Two circuit boards have to stand over the elbow of a robot arm, inside its hood. Datum: elbow axis, x toward the motors, heights from the frame's floor, millimetres.

- Boards: 70 x 50 x 1.6, with M3 holes at 62 x 42. Both stand upright with their plugs toward +x, and each needs 37 free in front for plug and cable.
- Nearest motor face: x 29.
- Floor: two M4 threads at (−33, ±14). Between them a boss, 16 across and 10 high, stands at (−41.5, 0).
- Hood, inside: R47.5 about the axis, narrowed to R44 by a lip at heights 27 to 32; roof at 118.5.
- The boards feel up to 2 g as the arm moves, and plugs are pushed home by hand.
- Needed: 100 a year.

Two boards side by side would not fit inside R47.5, so they stand one above the other on a single upright. The upright is 74 mm wide and ends 115.5 mm over the floor, 3 mm under the roof. Its back lies at x −22.5, where its edges are 43.3 mm from the axis and clear the hood's lip by 0.7 mm.

One bend in 2.28 mm 5052 sheet makes upright and foot, and this alloy bends well at a 2.5 mm inside radius. The foot is 40 mm wide, with a round notch that clears the boss by 1.5 mm.

Eight 4.2 mm holes take clinched standoffs, so each board can be screwed on from the front. With 8 mm standoffs the boards' backs stand at x −14.5. That leaves 41.9 mm from their fronts to the motor for the 37 that plug and cable need.

The holes' centres lie 6 mm from the upright's sides, and those of the top two 6 mm from its top. Such standoffs need that much, or the edge bulges and grips them less. An upright 72 mm wide that ended 114.5 mm over the floor would give them only 5 mm. The width also sets how far back the upright can stand: with its back at x −24, its edges would be 44.1 mm from the axis and run into the hood's lip.

CAD program (OpenSCAD, mm):

```openscad
// Board bracket. The frame's floor lies at z = 10, so z is 10 more than the height over the floor.

$fn = 96;

CLEAR_M4 = 4.5;
MEDIUM_SHEET = 2.28;
ELBOW_PIN_TRACK = 41.5;
ELBOW_PIN_BOSS = 8;
ELBOW_FLOOR = 10;

BRACKET_T = MEDIUM_SHEET;
BRACKET_R = 2.5;
BRACKET_X = -22.5;
BRACKET_FOOT = [16.5, 40];
BRACKET_W = 74;  // width and top keep the clinch holes' centres 6 from the edges
BRACKET_TOP = 125.5;
BRACKET_BOARDS = [46.5, 98.5];

function corners(x, y) = [for (sx = [-1, 1], sy = [-1, 1]) [sx * x, sy * y]];
function both_sides(points) = [for (p = points, s = [-1, 1]) [p[0], s * p[1]]];
function arc(centre, r, from, to, steps = 24) =
    [for (i = [0:steps]) let (a = from + (to - from) * i / steps) centre + r * [cos(a), sin(a)]];

DRIVE_HOLES = corners(31, 21);
ELBOW_STOP = [-ELBOW_PIN_TRACK, 0];
BRACKET_SCREWS = both_sides([[-33, 14]]);
ALL = 150;  // a depth that goes through any piece
eps = 0.01;

CLINCH_HOLE = 4.2;
BRACKET_POSTS = [for (z = BRACKET_BOARDS, p = DRIVE_HOLES) [p[0], z + p[1]]];
BRACKET_NECK = ELBOW_FLOOR + 8;
BRACKET_NOTCH = 2 * ELBOW_PIN_BOSS + 3;  // the notch clears the stop pin's boss

back = BRACKET_X;
front = BRACKET_X + BRACKET_T;
toe = BRACKET_X - BRACKET_FOOT[0];
outer = BRACKET_R + BRACKET_T;

module holes(points, d) {
    for (p = points)
        translate(p) cylinder(d = d, h = 2 * ALL, center = true);
}

module rounded(size, radius) {
    offset(r = radius) square(size - 2 * [radius, radius], center = true);
}

module section() {
    bend = [front - outer, ELBOW_FLOOR + outer];
    polygon(concat(
        [[toe, ELBOW_FLOOR]],
        arc(bend, outer, -90, 0),
        [[front, BRACKET_NECK + eps], [back, BRACKET_NECK + eps]],
        arc(bend, BRACKET_R, 0, -90),
        [[toe, ELBOW_FLOOR + BRACKET_T]]
    ));
}

module bracket() {
    difference() {
        union() {
            rotate([90, 0, 0])
                linear_extrude(BRACKET_FOOT[1], center = true)
                    section();
            translate([back, 0, (BRACKET_TOP + BRACKET_NECK) / 2])
                rotate([90, 0, 90])
                    linear_extrude(BRACKET_T)
                        rounded([BRACKET_W, BRACKET_TOP - BRACKET_NECK], 3);
        }
        holes(BRACKET_SCREWS, CLEAR_M4);
        holes([ELBOW_STOP], BRACKET_NOTCH);
        rotate([90, 0, 90]) holes(BRACKET_POSTS, CLINCH_HOLE);
    }
}

bracket();
```
